- Closes the service opening in the side of a round steel pedestal. Fitters take it off to reach hose ends inside.
- The pedestal's drum is 1160 mm in outside diameter with a 20 mm wall, and 460 mm high between two flanges that stand out past it.
- The opening is 400 mm wide along the middle of the wall and 280 mm high, with 40 mm corners, midway between the flanges.
- Four M10 threads surround it: 22.1 degrees to either side of its middle, 160 mm above and below.
- It must turn away rock chips and shed rain, but need not be watertight.
- It carries no load except knocks.
- Outdoors, in quarry dust.
- 40 a year.

The cover has to lie close on a round drum, so I roll it from 6 mm S355 plate to an inside radius of 580 mm, the drum's own. A flat cover would touch along one line and leave its sides open. Six millimetres takes knocks from stones, and one person can still lift the plate off.

It spans 48.2 degrees and is 360 mm high, which laps the opening by 40 mm on every side. That leaves room for the four screws in the lap, with their centres 20 mm from the upper and lower edges. The holes are 11 mm for M10 and drilled after rolling, pointing at the drum's axis, so that each screw head sits square. There is no gasket: the lap sheds rain, though fine dust will find its way in.

CAD program (build123d, mm):

```python
"""Hatch cover. Z is the drum's axis, upward from the level of the cover's lower edge. One side edge lies on +x, so the opening's middle is at 24.1 degrees and z = 180."""

from functools import cache
from math import asin, atan2, copysign, cos, degrees, dist, radians, sin, tan
from typing import NamedTuple
from build123d import *

def polar(length, angle, origin=(0, 0)):
    return (origin[0] + length * cos(radians(angle)), origin[1] + length * sin(radians(angle)))


def heading(a, b):
    return degrees(atan2(b[1] - a[1], b[0] - a[0]))


def trace(nodes, closed=False):
    """Each node of a path as (centre, radius, heading in, turn); radius and turn are negative to the right."""
    rim = [node[2] if len(node) == 4 else 0 for node in nodes]
    legs = [heading(nodes[i - 1], nodes[i]) - degrees(asin((rim[i] - rim[i - 1]) / dist(nodes[i - 1][:2], nodes[i][:2]))) for i in range(len(nodes))]
    ins, outs = (legs, legs[1:] + legs[:1]) if closed else (legs[1:2] + legs[1:], legs[1:] + legs[-1:])
    bends = []
    for node, way_in, way_out in zip(nodes, ins, outs):
        if len(node) == 4:
            bends.append((node[:2], node[2], way_in, (way_out - way_in) % 360))
        else:
            turn = (way_out - way_in + 180) % 360 - 180
            radius = copysign(node[2], turn) if len(node) == 3 else 0
            bends.append((polar(radius / cos(radians(turn / 2)), way_in + turn / 2 + 90, node), radius, way_in, turn))
    return bends


def path_edges(nodes, right=0.0, closed=False):
    """The lines and arcs of a path, moved to its right."""
    arcs = [[polar(radius + right, way + turn * share - 90, centre) for share in (0, 0.5, 1)] for centre, radius, way, turn in trace(nodes, closed)]
    edges = []
    for i, arc in enumerate(arcs):
        if (i or closed) and dist(arcs[i - 1][2], arc[0]) > 1e-6:
            edges.append(Edge.make_line(arcs[i - 1][2], arc[0]))
        if dist(arc[0], arc[2]) > 1e-6:
            edges.append(Edge.make_three_point_arc(*arc))
    return edges


def outline(*nodes):
    """A flat shape with its face up."""
    face = Face(Wire(path_edges(nodes, closed=True)))
    return face if face.normal_at().Z > 0 else -face


def rectangle(x0, y0, x1, y1, radius=0):
    return outline(*((x, y, radius) for x, y in ((x0, y0), (x1, y0), (x1, y1), (x0, y1))))


def half_section(*nodes):
    """The half section (r, z) of a round piece, ready to revolve about Z."""
    return Plane.XZ * outline(*nodes)


def corners(x, y):
    return [(x, y), (-x, y), (-x, -y), (x, -y)]


CLEARANCE = {3: 3.4, 4: 4.5, 5: 5.5, 6: 6.6, 8: 9, 10: 11, 12: 13.5, 16: 17.5, 20: 22, 24: 26, 30: 33, 36: 39, 42: 44}
DRILL_POINT = tan(radians(31))  # a 118 degree point's length per mm of radius
LEAD_IN = 1


class Bore(NamedTuple):
    at: tuple
    along: tuple
    d: float
    depth: float  # of the full diameter
    through: bool = False
    tap: float = 0
    pitch: float = 0
    tap_depth: float = 0
    reamed: bool = False
    sink: float = 0
    face: tuple = ()  # diameter and depth of a flat counterbore ahead of `at`


def drilled(at, along, d, depth, through=False, reamed=False):
    return Bore(at, along, d, depth, through, reamed=reamed)


@cache
def cutter(hole):
    r, end = hole.d / 2, hole.depth
    side = [(hole.tap / 2, 0), (hole.tap / 2, hole.tap_depth)] if hole.tap else [(hole.sink / 2, 0), (r, hole.sink / 2 - r)] if hole.sink else [(r, 0)]
    if hole.tap and not hole.through:
        side.append((r, hole.tap_depth))
    if hole.reamed and hole.sink and hole.through:
        side += [(r, end - LEAD_IN), (r + LEAD_IN, end)]
    elif not (hole.tap and hole.through):
        side.append((r, end))
    top = [(0, -hole.face[1]), (hole.face[0] / 2, -hole.face[1]), (hole.face[0] / 2, 0)] if hole.face else [(0, 0)]
    return Solid.revolve(half_section(*top, *side, (0, end if hole.through else end + r * DRILL_POINT)), 360, Axis.Z)


def drill(holes):
    """Cuts the holes from the part that is being built."""
    for way in dict.fromkeys((hole.along, hole.d) for hole in holes):
        add([cutter(hole._replace(at=0, along=0)).moved(Plane(origin=hole.at, z_dir=hole.along).location) for hole in holes if (hole.along, hole.d) == way], mode=Mode.SUBTRACT)


DRUM_D = 1160
DRUM_WALL = 20
HATCH = (400, 280, 40)
HATCH_LAP = 40
HATCH_T = 6


def radial(way, z, radius):
    """The mouth and direction of a hole that points at the axis."""
    return (*polar(radius, way), z), (*polar(-1, way), 0)


DRUM_MIDDLE = (DRUM_D - DRUM_WALL) / 2
HATCH_ARC, HATCH_H = degrees((HATCH[0] + 2 * HATCH_LAP) / DRUM_MIDDLE), HATCH[1] + 2 * HATCH_LAP
HATCH_SCREWS = [(degrees(across / DRUM_MIDDLE), up) for across, up in corners((HATCH[0] + HATCH_LAP) / 2, (HATCH[1] + HATCH_LAP) / 2)]
HATCH_HOLES = [drilled(*radial(HATCH_ARC / 2 + way, HATCH_H / 2 + up, DRUM_D / 2 + HATCH_T), CLEARANCE[10], HATCH_T + 1, through=True) for way, up in HATCH_SCREWS]

with BuildPart() as cover:
    revolve(Plane.XZ * rectangle(DRUM_D / 2, 0, DRUM_D / 2 + HATCH_T, HATCH_H), Axis.Z, HATCH_ARC)
    drill(HATCH_HOLES)

result = cover.part
```
